A chlorinator may run only while water flows. Design the flap that tells it so: the stream pushes it over, and its magnet closes a reed sensor behind a wall.

All sizes are from the hinge axis, which lies across the flow. Two arms carry the hinge in open-topped slots 3.4 mm wide; their inner faces are 22.6 mm apart and their outer faces 28.6 mm. The lid's flat underside is 1.95 mm above the axis and keeps the hinge in. Downstream, the sensor's pocket hangs to 30 mm below the axis, its near face 2.6 mm away at the tip. The sensor lies 10 to 28 mm down. Upstream there are 14 mm of room.

At rest the flap must lean 18 degrees upstream, stopped by the lid. A torsion spring of 0.3 mm wire, 3.3 mm inside and 2.8 mm long, with legs of 10 mm, returns it with 0.6 to 0.9 N mm; it sits on the hinge. The magnet is a ferrite disc, 6 x 3 mm, and must stay dry. The flap should trip near 2 m³/h. 20,000 a year, in chlorinated salt water.

With less than 1 N mm to bring it back, the flap must weigh little in water and turn freely. PVC is only some 40% heavier than water and stands chlorine. Blade, axle and magnet cup are one moulding, parted through the hinge axis. The heel stands 6 mm out of the blade along the mould's draw, and the magnet's recess is 4 mm deep: with straight walls, both would drag in the mould. So each side has about 1 degree of draft: the heel narrows from 2.4 mm at the hinge axis to 2.15 mm at its tip, and the recess widens toward its mouth.

The blade is 22 mm wide, with 0.3 mm of play at each arm, 36 mm long and 2.4 mm thick. The axle is 3 mm in slots of 3.4 mm. It has a collar at one end; the other end is plain, so the spring slips on and drops into a notch in the blade, whose edge takes its leg.

A heel on the upstream face, at the hinge, is cut at 18 degrees, so it lies flat under the lid at rest. From there the blade swings about 21 degrees until it meets the sensor's pocket.

The magnet sits 24 mm below the hinge, level with the sensor, in a cup on the upstream face. Only 1.2 mm of PVC lies between it and the pocket. A recess takes a cap, 8 mm across, cemented in to keep it dry.

The model, in CadQuery:

```python
"""Paddle, hanging straight down: the hinge axis is y, through the origin, and upstream is -x.

LID_Z and PIVOT_Z count from a level higher up in the product; only their difference, 1.95, matters here.
"""

import math

import cadquery as cq

DRAFT = 1
PLAY = 0.3  # between mouldings
LID_Z = -52
SPRING_WIRE = 0.3
SPRING_R = 1.8
PIVOT_D = 3
PADDLE_REST = 18
PIVOT_Z = LID_Z - SPRING_R - SPRING_WIRE / 2
BLADE_W, BLADE_L, BLADE_T, HEEL_L, ARM_T = 22, 36, 2.4, 7, 3
NOTCH_W, NOTCH_L = 3.5, 8  # room for the spring, whose leg bears on the notch's edge
MAGNET_D, MAGNET_T, MAGNET_ARM, CAP_D, CAP_T, CUP_D = 6, 3, 24, 8, 1, 11
MAGNET_X = -MAGNET_T  # its face lies on the blade's middle plane

# The heel lies flat under the lid when the water stands. It narrows toward its tip, for draft.
rise = LID_Z - PIVOT_Z
c, s = math.cos(math.radians(PADDLE_REST)), math.sin(math.radians(PADDLE_REST))
heel = [(x * c - z * s, x * s + z * c) for x, z in ((-1.5, rise), (-HEEL_L, rise), (-HEEL_L, rise - 1.2))]
tip = BLADE_T / 2 - 2 * HEEL_L * math.tan(math.radians(DRAFT))
draft = (
    cq.Workplane("XY")
    .polyline([(0, -BLADE_T / 2), (0, BLADE_T / 2), (-2 * HEEL_L, tip), (-2 * HEEL_L, -tip)])
    .close()
    .extrude(2 * HEEL_L, both=True)
)
part = (
    cq.Workplane("XZ")
    .polyline([(0, PIVOT_D / 2 - 0.1), *heel, (0, -HEEL_L)])
    .close()
    .extrude(BLADE_T, both=True)
    .intersect(draft)
)

notch = cq.Workplane("XY").box(BLADE_T, NOTCH_W, NOTCH_L).translate((0, (BLADE_W - NOTCH_W) / 2, -NOTCH_L / 2))
blade = (
    cq.Workplane("XY")
    .box(BLADE_T, BLADE_W, BLADE_L)
    .edges("|X and <Z")
    .fillet(6)
    .translate((0, 0, -BLADE_L / 2))
    .cut(notch)
)

# The axle takes the spring over one end; a collar at the other stands 0.3 outside its arm.
span = BLADE_W + 2 * ARM_T + 4 * PLAY
axle = cq.Workplane("XZ").circle(PIVOT_D / 2).extrude(span / 2 + 1, both=True)
collar = cq.Workplane("XZ").workplane(offset=span / 2).circle(SPRING_R).extrude(1.5)

cup_x = MAGNET_X - CAP_T
cup = (
    cq.Workplane("XZ", origin=(0, 0, -MAGNET_ARM))
    .polyline([(0, 0), (0, CUP_D / 2), (cup_x, CUP_D / 2 - 0.2), (cup_x, 0)])
    .close()
    .revolve(360, (0, 0, 0), (1, 0, 0))
)
# The recess widens toward its mouth, for draft.
recess = (
    cq.Workplane("XZ", origin=(0, 0, -MAGNET_ARM))
    .polyline(
        [
            (0, 0),
            (0, MAGNET_D / 2 + 0.05),
            (MAGNET_X, MAGNET_D / 2 + 0.11),
            (MAGNET_X, CAP_D / 2 + 0.1),
            (cup_x, CAP_D / 2 + 0.12),
            (cup_x, 0),
        ]
    )
    .close()
    .revolve(360, (0, 0, 0), (1, 0, 0))
)

result = part.union(blade).union(axle).union(collar).union(cup).cut(recess)
```
